Each driven wheel of a 70 kg indoor robot hangs on a trailing arm; 400 arms are needed a year. Measured from the pivot, the wheel's axle lies 175 mm behind and 13.5 mm below. It is a fixed 12 mm shaft with flats 10 mm apart, clamped over 20 mm, and must drop out downward with its wheel. The tyre's middle runs 34 mm to the side of the arm's middle. The pivot is a 10 mm pin in flanged bushes, 12 mm outside, 9 mm long and with 1 mm flanges, in a fork 22.3 mm wide whose floor is 17 mm below the pin. A 16 mm spring on an 8 mm upright rod presses down 243 mm behind the pivot and 15 mm above it. An anti-roll bar lies at that same height, with M6 screws 16 and 48 mm behind the pivot. The arm swings 3 degrees up, and 4.3 down onto a rubber ring on the rod, 16 mm below the pivot. The wheel can push up with 350 N, held by either the spring's end stop or the bar.

The clamp length and the fork both ask for a flat arm 20 mm thick, so I mill it from 6061-T6 bar, with the profile and the bush seat cut square to the faces.

The axle sits in a slot 10.15 mm wide that is open below: slacken the nut and the wheel drops out. The slot leaves 22.5 mm of metal above it. With the tail on its stop, the moment there is 350 × 175 × 68/243 = 17 N m, or 10 MPa.

The bar is the harder case. At its rear screw the moment is 350 × 127 mm = 44 N m, on a section 20 × 28 mm less the thread, which gives about 22 MPa. The wheel stands 34 mm to the side, so it also twists the arm with 350 × 34 mm = 12 N m. Even if only the 13 mm of metal under the thread took that, it would be 15 MPa of shear, and 34 MPa together with the bending; 6061-T6 yields at about 240 MPa.

The top is one straight face, which seats both bar and spring. The tail thins to 12 mm to make room for the droop, and its rod hole is 11 mm, so the 8 mm rod stays clear as the arm tilts. The M6 threads are 15 mm deep, because they are in aluminium.

The model, in OpenSCAD:

```openscad
// Swing arm.

$fn = 96;
eps = 0.5;

WHEEL_D = 165;
AXLE_FLATS = 10;
AXLE_Z = WHEEL_D / 2;
ARM_T = 20;
PIVOT_Y = -175;
PIVOT_Z = 96;
PIVOT_BUSH = [12, 9, 18];
TAIL_Y = 68;
TAIL_Z = [99, 111];
TAIL_END = 82;
TAIL_HOLE = 11;
ROLL_BAR_Y = -143;
ROLL_SCREWS = 16;
ROLL_THREAD = 15;

AXLE = [-PIVOT_Y, AXLE_Z - PIVOT_Z];
TAIL = [TAIL_Y - PIVOT_Y, TAIL_Z[0] - PIVOT_Z, TAIL_Z[1] - PIVOT_Z];
ARM_TAPS = [for (k = [1, -1]) ROLL_BAR_Y - PIVOT_Y + k * ROLL_SCREWS];

function unit(v) = v / norm(v);

// Arc of radius r that rounds the corner p between its neighbours a and b.
function corner_arc(a, p, b, r) =
    let (
        u = unit(a - p),
        v = unit(b - p),
        half = acos(u * v) / 2,
        centre = p + unit(u + v) * r / sin(half),
        from = p + u * r / tan(half) - centre,
        start = atan2(from[1], from[0]),
        sweep = (cross(u, v) < 0 ? 1 : -1) * (180 - 2 * half),
        steps = ceil($fn * abs(sweep) / 360)
    )
    [for (i = [0 : steps]) centre + r * [cos(start + sweep * i / steps), sin(start + sweep * i / steps)]];

// Holes of a given depth that run down from the top edge of the arm.
module bores(places, d, depth) {
    for (x = places)
        translate([x, TAIL[2] + eps, 0])
            rotate([90, 0, 0])
                cylinder(d = d, h = depth + eps);
}

// The swing arm about its pivot: x runs to the rear, y up.
module arm_outline() {
    ax = AXLE[0];
    ay = AXLE[1];
    low = TAIL[1];
    high = TAIL[2];
    end = TAIL_END - PIVOT_Y;
    points = [
        [-13, -13], [ax - 45, -13], [ax - 15, ay - 18], [ax + 15, ay - 18],
        [ax + 42, low], [end, low], [end, high], [-13, high]
    ];
    n = len(points);
    polygon([
        for (i = [0 : n - 1])
            each corner_arc(points[(i + n - 1) % n], points[i], points[(i + 1) % n],
                            points[i][0] < end ? 12 : 3)
    ]);
}

// Open downward, so that a wheel drops out once its nut is slack.
module axle_slot() {
    r = 3.2;
    translate([AXLE[0], AXLE[1] + 6.02 - 16])
        offset(r = r)
            square([AXLE_FLATS + 0.15 - 2 * r, 32 - 2 * r], center = true);
}

module arm() {
    difference() {
        linear_extrude(height = ARM_T, center = true) arm_outline();
        linear_extrude(height = 2 * ARM_T, center = true) axle_slot();
        cylinder(d = PIVOT_BUSH[0], h = 2 * ARM_T, center = true);
        bores([TAIL[0]], TAIL_HOLE, 20);
        bores(ARM_TAPS, 6, ROLL_THREAD);
    }
}

arm();
```
